The left one of two arms that join a robot sweeper's lid to its hinges. 1,000 a year.

Datum: the hinge's axis, lid shut.
- **Hinge:** a 10 mm square shaft that resists closing with 10 N·m. The arm sits on it against a shoulder, and an M6 screw with a washer clamps it there.
- **Lid:** three bosses for 4.2 mm tapping screws, in a row 23 mm inboard of the arm's place on the shaft. They lie 338, 250 and 164 mm ahead of the axis, at −20, −2 and +15 mm of height, and face down.
- **Obstacle:** the edge of a fixed cover, 100 mm ahead of the axis and 55 mm above it. The arm passes under it.
- **Travel:** 50°, up to a fixed 12 mm stop 50 mm below the axis and 4 mm ahead of it.
- **Load:** someone pushes the open lid with 100 N, 660 mm from the axis; each arm takes half.

A straight arm from the bosses to the axis would strike the fixed cover after about 20°. The arm is therefore a gooseneck: from the axis it runs 135 mm forward and 32° downward, then turns up to the lid. Fully open, it clears the cover's edge by about 6 mm.

I cut it from 2.66 mm S235, bend one flange over and plate it with zinc. The flange runs along the lid, 36 mm wide, and takes the three screws from below in 5 mm holes.

Behind the axis a tail meets the stop, so a push on the open lid doesn't twist the hinge. Half of 100 N at 660 mm is 33 N·m. The arm is 30 mm wide, and at its weakest section, through the square hole, that gives 33,000 / 383 = 86 MPa, well below 235. The tail touches the stop 45 mm from the axis. That puts 33,000 / 45 = 730 N on the stop and, with the push itself, up to 780 N across the hinge's shaft, which the hinge must be rated to bear.

The square hole is 10.15 mm, so the shaft turns with the arm. The 0.15 mm would let the arm rock about 1° each way, some 10 mm at 660 mm, so the screw has to clamp it tight.

The model, in build123d:

```python
"""Left hinge arm, lid shut, drawn in the robot's coordinates: x to its left, y rearward, z up.
The hinge's axis runs along x at y = 650, z = 568."""

import math
from functools import cache
from build123d import *

TRAY_ORIGIN, TRAY_TILT = (0, 25, 503), 11.3  # the sunk field of the lid
LID_PLATE_N = -12
HINGE_BOSSES = ((205, 290), (205, 380), (205, 468))
THIN = 1.9
DECK_T = 2.66
BEND_R = {THIN: 2, DECK_T: 3}
HINGE_AT = (650, 568)
HINGE_X = 228
HINGE_V = (275, 452, 484)
HINGE_SQUARE = 10
SPOKE = (212, 135)
HINGE_TAIL = (-20, 60)
SPOKE_WIDTH = 30
TRAY = Plane(TRAY_ORIGIN, (1, 0, 0), Vector(0, 0, 1).rotate(Axis.X, TRAY_TILT))


def outline(*corners, grow=0):
    """A face through corners (u, v) or (u, v, radius), with every side moved out by grow."""
    points = [Vector(c[0], c[1]) for c in corners]
    hand = math.copysign(1, sum(a.cross(b).Z for a, b in zip(points, points[1:] + points[:1])))
    ends = []
    for k, p in enumerate(points):
        a, b = (p - points[k - 1]).normalized(), (points[(k + 1) % len(points)] - p).normalized()
        p = p + (a + b).cross(Vector(0, 0, hand)) * (grow / (1 + a.dot(b)))
        radius = corners[k][2] + grow * hand * math.copysign(1, a.cross(b).Z) if corners[k][2:] and corners[k][2] else 0
        half_turn = math.radians(a.get_angle(b)) / 2
        reach = max(radius, 0) * math.tan(half_turn)
        ends.append((p - a * reach, p + (b - a).normalized() * reach * math.tan(half_turn / 2), p + b * reach))
    edges = []
    for (_, _, last), (start, middle, end) in zip(ends[-1:] + ends, ends):
        edges += [Edge.make_line(last, start)] if (last - start).length > 1e-6 else []
        edges += [Edge.make_three_point_arc(start, middle, end)] if (end - start).length > 1e-6 else []
    face = Face(Wire(edges))
    return face if face.normal_at().Z > 0 else -face


def pad(u0, u1, v0, v1, radius=0, grow=0):
    return outline((u0, v0, radius), (u1, v0, radius), (u1, v1, radius), (u0, v1, radius), grow=grow)


def patch(at, size, grow=0):
    return pad(at[0] - size[0] / 2, at[0] + size[0] / 2, at[1] - size[1] / 2, at[1] + size[1] / 2, size[2] if size[2:] else 0, grow)


def rod(plane, at, diameter, start, end, end_diameter=None):
    place = Plane(plane.from_local_coords((at[0], at[1], start)), plane.x_dir, plane.z_dir * math.copysign(1, end - start))
    if end_diameter:
        return Solid.make_cone(diameter / 2, end_diameter / 2, abs(end - start), place)
    return Solid.make_cylinder(diameter / 2, abs(end - start), place)


def offset_line(points, distance):
    """A line of points, moved to its left."""
    points = [Vector(*p) for p in points]
    ways = [(b - a).normalized() for a, b in zip(points, points[1:])]
    return [tuple(p + Vector(0, 0, 1).cross(a + b) * (distance / (1 + a.dot(b))))[:2] for p, a, b in zip(points, ways[:1] + ways, ways + ways[-1:])]


def folded(points, thickness):
    """The section of bent sheet that lies to the left of a line of points."""
    radius, other = BEND_R[thickness], offset_line(points, thickness)
    left = [(Vector(*b) - Vector(*a)).cross(Vector(*c) - Vector(*b)).Z > 0 for a, b, c in zip(points, points[1:], points[2:])]
    near = [points[0], *((*p, radius + thickness * turn) for p, turn in zip(points[1:], left)), points[-1]]
    far = [other[0], *((*p, radius + thickness * (not turn)) for p, turn in zip(other[1:], left)), other[-1]]
    return outline(*near, *far[::-1])


def drilled(plane, places, diameter, reach=7):
    return [rod(plane, at, diameter, -reach, reach) for at in places]


def polar(radius, angle, about=(0, 0)):
    return (about[0] + radius * math.cos(math.radians(angle)), about[1] + radius * math.sin(math.radians(angle)))


def beside(plane, v, n):
    """A point of a tilted plane, seen from the side."""
    return tuple(plane.from_local_coords((0, v, n)))[1:]


NECK = (beside(TRAY, sum(HINGE_V[1:]) / 2, -32), polar(SPOKE[1], SPOKE[0], HINGE_AT))


@cache
def make_left_hinge_arm():
    """A gooseneck that reaches under the fixed cover's front edge."""
    across, x, (front, root, rear) = Plane(TRAY.origin, TRAY.x_dir, -TRAY.y_dir), HINGE_X + DECK_T, HINGE_V
    line = [*NECK, HINGE_AT, polar(HINGE_TAIL[1], HINGE_TAIL[0], HINGE_AT)]
    upper, lower = offset_line(line, SPOKE_WIDTH / 2), offset_line(line, -SPOKE_WIDTH / 2)
    head = [(*beside(TRAY, root - 6, -44), 25), (*beside(TRAY, front, -30), 4), beside(TRAY, front, -5), beside(TRAY, rear, -5), (*beside(TRAY, rear, -34), 6)]
    with BuildPart() as arm:
        with BuildSketch(across.offset(20 - front)):
            add(folded([(x, -170), (x, LID_PLATE_N), (HINGE_BOSSES[0][0] - 10, LID_PLATE_N)], DECK_T))
        extrude(amount=-480)
        with BuildSketch(Plane.YZ):
            add(outline(*head, (*upper[1], 6), (*upper[2], SPOKE_WIDTH / 2), (*upper[3], 4), (*lower[3], 4), (*lower[2], 4), (*lower[1], 20)))
            add(patch(HINGE_AT, (HINGE_SQUARE + 0.15, HINGE_SQUARE + 0.15)), mode=Mode.SUBTRACT)
        extrude(amount=300, mode=Mode.INTERSECT)
        add(drilled(TRAY.offset(LID_PLATE_N), HINGE_BOSSES, 5), mode=Mode.SUBTRACT)
    return arm.part


result = make_left_hinge_arm()
```
